Each fingertip of our prosthetic hand needs a soft gripping surface: four to a hand, 1,200 a year, the same piece on every finger.

The nylon fingertips differ in length but share one seat. Datum is the point in the seat's plane, on the finger's centre line, that lies directly under the fingertip's foremost point. The seat is flat and open at the front and sides. Its nylon starts about 0.7 mm behind the datum, where the fingertip rounds off, and ends 18.2 mm behind the datum at a shoulder about 4.5 mm deep (4.2 mm on the shortest finger). The fingertip is about 11 mm wide at the shoulder and 12 mm near the tip, and its end is rounded.

A finger presses with about 18 N, often on a small or hard object, and must hold half a kilogram by friction. The surface meets sweat, detergents and sunlight.

EPDM suits grip, sunlight and washing, and moulding gives the rounded surface that meets cups and pens at any angle.

The back is flat for bonding to the seat. The pad is 18 mm long, which leaves 0.2 mm at the shoulder. At the rear it is 4.4 mm deep and 11 mm wide, so it runs on from the fingertip almost flush. Ahead of that it swells to 4.6 mm deep and about 12.5 mm wide, a little proud of the nylon at the sides, so that rubber touches first when the finger meets something at an angle.

The front is domed over 5.5 mm to follow the fingertip's round end. It starts at the datum and so overhangs the nylon by about 0.65 mm, a narrow lip that the bond doesn't reach. With over 4 mm of rubber along most of its length, the pad can sink round a small object instead of touching it along a line.

The part in CadQuery (millimetres):

```python
"""Finger pad."""

import math
import cadquery as cq


def section(x, y0, y1, z0, z1, above, below, mid, spans=10):
    """A rounded outline across X."""
    centre, half, edges = (y0 + y1) / 2, (y1 - y0) / 2, []
    for high, power in ((z1 - mid, above), (z0 - mid, below)):
        fine = []
        for k in range(401):
            turn = k * math.pi / 400
            y = centre + half * math.copysign(abs(math.cos(turn)) ** (2 / power), math.cos(turn))
            rise = math.sin(turn) ** (2 / power) if 0 < k < 400 else 0
            fine.append(cq.Vector(x, y, mid + high * rise))
        run = [0]
        for a, b in zip(fine, fine[1:]):
            run.append(run[-1] + (b - a).Length)
        points, i = [fine[0]], 0
        for k in range(1, spans):
            s = run[-1] * k / spans
            while run[i + 1] <= s:
                i += 1
            points.append(fine[i] + (fine[i + 1] - fine[i]) * ((s - run[i]) / (run[i + 1] - run[i])))
        points.append(fine[-1])
        ways = [cq.Vector(0, 0, math.copysign(run[-1] / spans, way * high)) for way in (1, -1)]
        edges.append(cq.Edge.makeSpline(points, tangents=ways, parameters=list(range(spans + 1)), scale=False))
    return cq.Wire.assembleEdges(edges)


def blend(rows, steps, count):
    """Rows at even steps, on curves that pass through the given ones without overshoot."""
    rates = [[(v - u) / h for u, v in zip(a, b)] for a, b, h in zip(rows, rows[1:], steps)]
    slopes = [rates[0], *([2 * p * q / (p + q) if p * q > 0 else 0 for p, q in zip(a, b)] for a, b in zip(rates, rates[1:])), rates[-1]]
    out = []
    for i in range(count):
        s, k = i * sum(steps) / (count - 1), 0
        while k < len(steps) - 1 and s > steps[k]:
            s, k = s - steps[k], k + 1
        t, h = s / steps[k], steps[k]
        out.append([(1 + 2 * t) * (1 - t) ** 2 * a + t * (1 - t) ** 2 * h * p + t * t * (3 - 2 * t) * b + t * t * (t - 1) * h * q for a, b, p, q in zip(rows[k], rows[k + 1], slopes[k], slopes[k + 1])])
    return out


def laid(rows, depth, count):
    """The sections of a skin, with a dome of the given depth closing the front."""
    rows = list(rows)
    x, y0, y1, z0, z1, above, below, mid = rows.pop()
    y = (y0 + y1) / 2
    for f in (1, 0.99, 0.97, 0.93, 0.87, 0.8, 0.7, 0.6, 0.5, 0.4, 0.3, 0.2, 0.12):
        across = (y + (y0 - y) * f, y + (y1 - y) * f, mid + (z0 - mid) * f, mid + (z1 - mid) * f)
        rows.append((x - depth * (1 - math.sqrt(1 - f * f)), *across, above, below, mid))
    steps = [math.hypot(b[0] - a[0], max(abs(v - u) for u, v in zip(a[1:5], b[1:5]))) for a, b in zip(rows, rows[1:])]
    return blend(rows, steps, count)


def finger_pad_skin():
    rows = [(x, -half, half, -deep, 3, 2, 3, 0.4) for x, half, deep in ((-18, 5.5, 4.4), (-11, 6.2, 4.6), (0, 6.3, 4))]
    return cq.Solid.makeLoft([section(*row) for row in laid(rows, depth=5.5, count=14)])


upper = cq.Workplane("XY").box(60, 40, 20, centered=(True, True, False))
pad = cq.Workplane(obj=finger_pad_skin()).cut(upper)

result = pad
```
